Cover wanted for the runner side of a turbine's non-locating main bearing. It keeps grease in and splash out, and must let the bearing's outer ring move 2.5 mm toward it, as shaft and casing expand differently.

From the housing's end face:

- The housing's bore is 160.04 mm; the outer ring, 160 mm in diameter, starts 20 mm inside.
- Six M10 threads lie on a 182 mm circle, the first 30° from level.
- A 10 mm hole for spent grease leaves the bore 12 mm inside, 15° to the rear of straight down.
- The shaft is 100 mm in diameter and turns at 1,500 rpm. Its lip seal measures 100 × 120 × 12 mm.
- A flinger on the shaft begins 24 mm outside the face. Below, a trough leaves a radius of 120 mm.

The bearing puts no steady thrust on the cover. Forty a year are needed.

The cover's main size is its spigot length. The bearing's ring lies 20 mm inside the housing, and the spigot reaches in 17.5 mm, which leaves the 2.5 mm of travel asked for. A spigot of 20 mm would touch the ring and block it.

A grey iron sand casting gives flange, spigot and grease room in one piece, and iron machines cleanly for the seal's seat. The spigot is turned to 159.94 mm, so it centres the seal in the bore with 0.1 mm of play. Inside it is 144 mm wide, which leaves room for grease beside the rollers.

The seal goes in from the bearing's side, against a 4 mm lip with a 102 mm hole round the shaft. The flange is 204 mm across and 12 mm thick. That leaves 12 mm to the flinger, or 9.5 mm with the shaft fully shifted.

The spigot would cover the housing's grease hole. A 16 mm notch through its wall, at the same angle, lets spent grease out.

The part in build123d (millimetres):

```python
"""Float cover. Its short spigot lets the bearing float. The housing's end face is z = 0, with z pointing out to the flinger, y up and x to the rear."""

import math
from build123d import *

CLEAR = {3: 3.4, 4: 4.5, 5: 5.5, 6: 6.6, 8: 9, 10: 11, 12: 13.5, 16: 17.5, 20: 22}
PILOT = 0.06
SHAFT_D = 100
BEARING_D = 160
BEARING_B = 40
HOUSING_L = 80
COVER_D, COVER_T, COVER_BOLTS = 204, 12, (182, 6, 30)  # a bolt pattern is circle, count and first angle
COVER_BOSS_H = 19
COVER_SPIGOT, COVER_ROOM_D = (HOUSING_L - BEARING_B) / 2, 144
FLOAT = 2.5
OUTLET_ANGLE = 285
NOTCH_D = 16
NOTCH_Z = -7
INNER_SEAL = (SHAFT_D, 120, 12)
INNER_SEAL_Z = 8
INNER_SEAL_FLOOR = -6


def turn(point, angle, about=(0, 0)):
    """A point turned by an angle, and counted from another."""
    c, s = math.cos(math.radians(angle)), math.sin(math.radians(angle))
    return (about[0] + point[0] * c - point[1] * s, about[1] + point[0] * s + point[1] * c, *point[2:])


def circle_of(pattern):
    d, count, first = pattern
    return [turn((d / 2, 0), first + 360 * k / count) for k in range(count)]


NOTCH_AT = turn(((BEARING_D + COVER_ROOM_D) / 4, 0), OUTLET_ANGLE)


def outline(*points, plane=Plane.XY):
    """A polygon; a third number rounds that corner."""
    with BuildSketch(plane) as sketch:
        area = sum(a[0] * b[1] - a[1] * b[0] for a, b in zip(points, points[1:] + points[:1]))
        Polygon(*[p[:2] for p in (points if area > 0 else points[::-1])], align=None)
        for x, y, radius in (p for p in points if len(p) == 3):
            fillet(sketch.vertices().sort_by_distance((x, y, 0))[0], radius)
    return sketch.sketch


def profile(*points):
    """Half of a turned section, as radius and z; a third number chamfers that corner."""
    corners = []
    for before, point, after in zip(points[-1:] + points[:-1], points, points[1:] + points[:1]):
        here = Vector(point[:2])
        corners += [here + (Vector(p[:2]) - here).normalized() * point[2] for p in (before, after)] if len(point) == 3 else [here]
    return outline(*[(c.X, c.Y) for c in corners], plane=Plane.XZ)


def boss(d, start, end, at=((0, 0),), mode=Mode.ADD):
    """Cylinders along z."""
    with Locations(*[(x, y, (start + end) / 2) for x, y in at]):
        Cylinder(d / 2, abs(end - start), mode=mode)


def bore(d, start, end, at=((0, 0),)):
    boss(d, start, end, at, Mode.SUBTRACT)


def bearing_cover(spigot, middle, *room):
    """A spigot below z = 0, toward the bearing's outer ring, a flange above; middle runs from the outside in, room on from the spigot."""
    pilot = (BEARING_D - PILOT) / 2
    with BuildPart() as cover:
        revolve(profile((0, -spigot), (pilot, -spigot, 1), (pilot, 0), (COVER_D / 2, 0, 0.5), (COVER_D / 2, COVER_T, 1.5), *middle), Axis.Z)
        revolve(outline((0, -spigot), (COVER_ROOM_D / 2, -spigot), *room, plane=Plane.XZ), Axis.Z, mode=Mode.SUBTRACT)
        bore(CLEAR[10], 0, COVER_T, circle_of(COVER_BOLTS))
        bore(NOTCH_D, -spigot, NOTCH_Z, [NOTCH_AT])
    return cover.part


def seal_room(seal, z, floor):
    """The section of a lip seal's seat, which ends at z, with its lead-in and the shaft's hole."""
    hole, seat = seal[0] / 2 + 1, seal[1] / 2
    return [(COVER_ROOM_D / 2, floor), (seat + 0.6, floor), (seat, floor + 1), (seat, z), (hole, z), (hole, COVER_BOSS_H), (0, COVER_BOSS_H)]


result = bearing_cover(COVER_SPIGOT - FLOAT, [(0, COVER_T)], *seal_room(INNER_SEAL, INNER_SEAL_Z, INNER_SEAL_FLOOR))
```
